We need a propeller blade for the upper rotor of a lifting pair, turning counter-clockwise seen from above. Two make a rotor, and the aircraft takes four of this hand: 120,000 a year.

Datum is the blade's own pivot, parallel to the shaft and 42 mm from it. The pivot is a 10 mm shoulder bolt. The blade sits between two friction washers, 28 mm across and 12 mm apart, pressed together with 240 N. It must swing 118° either way for packing. The motor's cover, 61 mm in radius round the shaft, lies 10 mm below the blade's mid-plane. A collar 40 mm across surrounds the shaft at the blade's own level, and the blade must swing clear of it. The next rotor's axis is 1,410 mm away.

A rotor lifts 110 N in hover and about 200 N at most. It takes 8 N m steadily and 15 N m at peak. Unloaded it reaches 2,500 rpm at 52.2 V, and 2,820 rpm on a full battery's 58.8 V. Dust, sun and pesticide.

Big and slow is the efficient way to lift 110 N, so the tip goes to 686 mm, just inside half the distance to the next axis.

- PA6-GF30, injection moulded: the twist and the aerofoil come free with every shot.
- Seen from above, the chord peaks at 76 mm at 275 mm radius. The pitch falls from 19° near the root to 7° at the tip, because the tip meets the air faster.
- The blade is solid, about 6 mm thick over its inner half and 2.4 mm at the tip, which keeps mass outboard low. The tip stands 35 mm above the root.
- At 2,820 rpm it pulls 0.21 kg × 0.31 m × (295 rad/s)² = 5.7 kN on the pivot.
- The 34 mm eye fills the 12 mm between the washers. Solid, it would cool over three times as slowly as the blade, so it is cored from both faces, with six ribs and a 3.6 mm web.
- A flat on the eye takes the gate.

Twist at full speed needs a spin test.

The model, in CadQuery:

```python
"""Upper blade CCW."""

from math import radians, sqrt, tan
import cadquery as cq

DRAFT = 1
PIVOT_D = 10
PROP_R = 686
BLADE_PIVOT = 42
BLADE_T = 12
BLADE_EYE = 34
TIP_RISE = 35
BLADE_EDGE, GATE_FLAT = 0.9, 16.6
AEROFOIL = [  # share of the chord, thickness outboard and at the root, camber
    (0, 0.15, 0.24, 0), (0.14, 1.6, 1.25, 0.04), (0.62, 0.9, 1.25, 0.05), (1, 0, 0.24, 0)]
BLADE = [  # radius, leading edge, trailing edge, thickness, pitch angle, share of aerofoil in the section
    (46, 15.5, -15.5, 6, 0, 0), (70, 17, -17, 6, 3, 0.2), (95, 20, -23, 6.3, 14, 0.7), (125, 24, -31, 6.6, 19, 1),
    (170, 26, -41, 6.6, 19, 1), (220, 26, -48, 6.6, 17, 1), (275, 25, -51, 6.5, 15, 1), (345, 22, -47, 6.4, 13, 1),
    (410, 19, -41, 6.2, 11.5, 1), (480, 17, -36, 5.6, 10, 1), (550, 16, -30, 4.6, 9, 1), (620, 15, -24, 3.5, 8, 1),
    (PROP_R, 15, -18, 2.4, 7, 1)]
EYE_CORE, EYE_RIBS, EYE_RIB, EYE_WEB = (16.6, 28), 6, 2.4, 3.6  # cored from both faces, under the washers


def blade_curve(row, face):
    """The control points of a blade section from its leading edge: face is 1 on top, -1 beneath, 0 on the camber line."""
    r, lead, trail, thick, angle, foil = row
    rise = TIP_RISE * ((r - BLADE[0][0]) / (PROP_R - BLADE[0][0])) ** 1.3
    points = []
    for share, aerofoil, slab, camber in AEROFOIL:
        y = lead + (trail - lead) * share
        half = BLADE_EDGE / 2 + (thick - BLADE_EDGE) / 2 * (foil * aerofoil + (1 - foil) * slab)
        points.append((y, rise + y * tan(radians(angle)) + foil * camber * (lead - trail) + face * half))
    return points


def blade_section(row):
    top, under = (blade_curve(row, face) for face in (1, -1))
    return (
        cq.Workplane("YZ", origin=(row[0] - BLADE_PIVOT, 0, 0))
        .moveTo(*top[0])
        .bezier(top)
        .lineTo(*under[-1])
        .bezier(under[::-1])
        .close()
        .val()
    )


def blade():
    """Turns counter-clockwise seen from above; the origin is its pivot."""
    flat_y = sqrt((BLADE_EYE / 2) ** 2 - GATE_FLAT ** 2)
    eye = (
        cq.Workplane("XY")
        .moveTo(-GATE_FLAT, -flat_y)
        .threePointArc((BLADE_EYE / 2, 0), (-GATE_FLAT, flat_y))
        .close()
        .extrude(BLADE_T / 2, taper=DRAFT)
        .mirror("XY", union=True)
    )
    cores = (
        cq.Sketch()
        .circle(EYE_CORE[1] / 2)
        .circle(EYE_CORE[0] / 2, mode="s")
        .parray(BLADE_EYE / 4, 180 / EYE_RIBS, 360, EYE_RIBS)
        .rect(BLADE_EYE / 2, EYE_RIB, mode="s")
        .reset()
        .clean()
        .vertices()
        .fillet(1)
        .reset()
    )
    pockets = (
        cq.Workplane("XY", origin=(0, 0, -BLADE_T / 2))
        .placeSketch(cores)
        .extrude((BLADE_T - EYE_WEB) / 2, taper=2)
    )
    pivot = cq.Workplane("XY").circle((PIVOT_D + 0.2) / 2).extrude(BLADE_T, both=True)
    return (
        eye.union(cq.Workplane(obj=cq.Solid.makeLoft([blade_section(row) for row in BLADE])))
        .cut(pivot)
        .cut(pockets)
        .cut(pockets.mirror("XY"))
    )


result = blade()
```
